We need a case for a feeder's 220 V controls. It sits on a metal plate sloping at 45°. Sizes run from the middle of its underside.

- Plate: 2.9 mm tapping screws come up 20 mm either side, and 22 mm up and down the slope, 8 mm right. An M4 earth stud with 8 mm washers stands 9.5 mm right; its nuts may clamp no plastic.
- Feeder housing: 43 mm up the slope. Its end is upright, so it leans 45° away from the case.
- Board: 60 × 50 × 1.6 mm, 2.9 mm screws 20 mm either side, top face 14 mm below the rim. Wires need 20 mm below it.
- Lid: 83 × 58 mm, 2.9 mm screws 34.5 mm along and 20.5 mm across from the middle.
- Cables: one through each end, 9 mm left, in snap-in bushings with 2.1 mm grooves and 11 × 9.8 mm double-D holes.

A hand may lean on the lid with 50 N from any side. 500 a year.

Mains parts call for an insulating, flame-retardant case, so it is moulded in ABS V0 with 1° of draft on its walls. The walls are 2 mm, which suits the bushings' 2.1 mm grooves.

- The rim is 83 × 58 mm, to match the lid. The height is 40.5 mm: 2 mm of floor, 22.9 mm for wires, the board, and 14 mm above it.
- Two posts, 24.9 mm high, take the plate's screws from below and the board's from above. Two shorter bosses take the other plate screws.
- The lid's four pillars join the end walls and are cored from below. Round cores alone would leave 4 to 6 mm of solid plastic between their holes and the end faces, against 2 mm walls, and the ends would sink there. So each core is a slot, which ends 1.5 mm short of the end face at the underside and, with the draft, 2.4 mm short at its top. A pocket 2 mm along, 3 mm across and 11.5 mm deep goes in from above, between the screw hole and the end wall, and leaves that wall 2 mm thick.
- A 12 mm window in the floor lets the earth nuts clamp on metal only.
- The cable holes are milled after moulding. At 500 a year that is simpler than slides in the mould.

Pushed sideways at the rim, the case tips about its edge and pulls the far post's screw with 50 × 40.5/48 = 42 N. That joint is to be tested.

CAD program (FreeCAD, mm):

```python
"""Case."""

from math import radians, sqrt, tan

import FreeCAD as App
import Part
from FreeCAD import Vector

DRAFT = 1
CASE_L = 83
CASE_W = 58
CASE_H = 40.5
CASE_R = 1.5
WALL, BOSS_D, PILOT_MOUTH, PILOT_END, PILOT_DEPTH = 2, 6, 2.4, 2.15, 11.5
PILLARS = [(x, y) for x in (-34.5, 34.5) for y in (-20.5, 20.5)]
PILLAR_CORE_D, PILLAR_CORE_L = 4.4, 2.6  # slots from below, between centres; they leave 1.5 to 2.4 of end wall
POCKET_L, POCKET_W = 2, 3  # from above, between the lid's screws and the end walls
POSTS, STUMPS = [(0, -20), (0, 20)], [(-22, -8), (22, -8)]  # bosses in the case
BOARD_T = 1.6
HEADROOM = 14
EARTH_STUD = (0, -9.5)
EARTH_WINDOW = 12
BOARD_Z = CASE_H - HEADROOM - BOARD_T
CABLE_Y = 9
CABLE_HOLES = [(-1, 16), (1, 10)]  # end and height: mains cord, coil cable
RELIEF_D = 11
RELIEF_FLATS = 9.8


def relief_hole():
    """The double-D hole of a strain relief bushing; its flats keep the cord from twisting."""
    r, y = RELIEF_D / 2, RELIEF_FLATS / 2
    z = sqrt(r**2 - y**2)
    edges = [
        Part.Arc(Vector(0, -y, z), Vector(0, 0, r), Vector(0, y, z)).toShape(),
        Part.makeLine(Vector(0, y, z), Vector(0, y, -z)),
        Part.Arc(Vector(0, y, -z), Vector(0, 0, -r), Vector(0, -y, -z)).toShape(),
        Part.makeLine(Vector(0, -y, -z), Vector(0, -y, z)),
    ]
    return Part.Face(Part.Wire(edges))


def outline(wall, z):
    """The rounded outline at height z, set in by wall and by the draft below the rim."""
    inset = (CASE_H - z) * tan(radians(DRAFT))
    r = CASE_R - inset
    x = CASE_L / 2 - wall - CASE_R
    y = CASE_W / 2 - wall - CASE_R
    edges = [
        Part.makeLine(Vector(x + r, -y, z), Vector(x + r, y, z)),
        Part.makeCircle(r, Vector(x, y, z), Vector(0, 0, 1), 0, 90),
        Part.makeLine(Vector(x, y + r, z), Vector(-x, y + r, z)),
        Part.makeCircle(r, Vector(-x, y, z), Vector(0, 0, 1), 90, 180),
        Part.makeLine(Vector(-x - r, y, z), Vector(-x - r, -y, z)),
        Part.makeCircle(r, Vector(-x, -y, z), Vector(0, 0, 1), 180, 270),
        Part.makeLine(Vector(-x, -y - r, z), Vector(x, -y - r, z)),
        Part.makeCircle(r, Vector(x, -y, z), Vector(0, 0, 1), 270, 360),
    ]
    return Part.Wire(edges)


def slot_outline(x, y, z, r, length):
    """A slot shape at height z that runs from a pillar's axis toward the end wall."""
    x1, x2 = sorted((x, x + (length if x > 0 else -length)))
    edges = [
        Part.makeLine(Vector(x1, y - r, z), Vector(x2, y - r, z)),
        Part.Arc(Vector(x2, y - r, z), Vector(x2 + r, y, z), Vector(x2, y + r, z)).toShape(),
        Part.makeLine(Vector(x2, y + r, z), Vector(x1, y + r, z)),
        Part.Arc(Vector(x1, y + r, z), Vector(x1 - r, y, z), Vector(x1, y - r, z)).toShape(),
    ]
    return Part.Wire(edges)


def pillar_outline(x, y, z):
    """The slot shape at height z that joins a pillar to the end wall."""
    return slot_outline(x, y, z, BOSS_D / 2 + (CASE_H - z) * tan(radians(DRAFT)), 2 * BOSS_D)


def core_outline(x, y, z):
    """The slot at height z that cores a pillar from below."""
    return slot_outline(x, y, z, PILLAR_CORE_D / 2 - z * tan(radians(DRAFT)), PILLAR_CORE_L)


def pocket_outline(x, y, z):
    """The pocket at height z between a pillar's screw hole and the end wall."""
    inset = (CASE_H - z) * tan(radians(DRAFT))
    reach = (BOSS_D + POCKET_L) / 2
    middle = x + (reach if x > 0 else -reach)
    dx, dy = POCKET_L / 2 - inset, POCKET_W / 2 - inset
    corners = [(-dx, -dy), (dx, -dy), (dx, dy), (-dx, dy), (-dx, -dy)]
    return Part.makePolygon([Vector(middle + a, y + b, z) for a, b in corners])


def case_shell():
    """The case as moulded."""
    case = Part.makeLoft([outline(0, 0), outline(0, CASE_H)], True, True)
    cavity = Part.makeLoft([outline(WALL, WALL), outline(WALL, CASE_H)], True, True)
    for x, y in PILLARS:
        pillar = Part.makeLoft([pillar_outline(x, y, WALL), pillar_outline(x, y, CASE_H)], True, True)
        cavity = cavity.cut(pillar)
    case = case.cut(cavity)
    floor = [f for f in case.Faces if abs(f.CenterOfMass.z - WALL) < 1e-3][0]
    case = case.makeFillet(WALL / 4, floor.Edges)

    bosses, holes = [], []
    for places, height in ((POSTS, BOARD_Z), (STUMPS, PILOT_DEPTH + WALL)):  # the plate's screws enter from below
        for x, y in places:
            base = Vector(x, y, 0)
            bosses.append(Part.makeCone(BOSS_D / 2 + height * tan(radians(DRAFT)), BOSS_D / 2, height, base))
            holes.append(Part.makeCone(PILOT_MOUTH / 2, PILOT_END / 2, PILOT_DEPTH, base))
    for places, top in ((POSTS, BOARD_Z), (PILLARS, CASE_H)):
        for x, y in places:
            holes.append(Part.makeCone(PILOT_END / 2, PILOT_MOUTH / 2, PILOT_DEPTH, Vector(x, y, top - PILOT_DEPTH)))
    cored = CASE_H - PILOT_DEPTH - WALL
    for x, y in PILLARS:
        core = [core_outline(x, y, z) for z in (0, cored)]
        pocket = [pocket_outline(x, y, z) for z in (CASE_H - PILOT_DEPTH, CASE_H)]
        holes += [Part.makeLoft(wires, True, True) for wires in (core, pocket)]
    holes.append(Part.makeCylinder(EARTH_WINDOW / 2, CASE_H, Vector(*EARTH_STUD, 0)))

    case = case.multiFuse(bosses).removeSplitter()
    for hole in holes:
        case = case.cut(hole)
    return case


shell = case_shell()
case = shell
for side, z in CABLE_HOLES:
    hole = relief_hole().translated(Vector(side * CASE_L / 2, CABLE_Y, z))
    case = case.cut(hole.extrude(Vector(-side * 2 * WALL, 0, 0)))

result = case
Part.show(result)
```
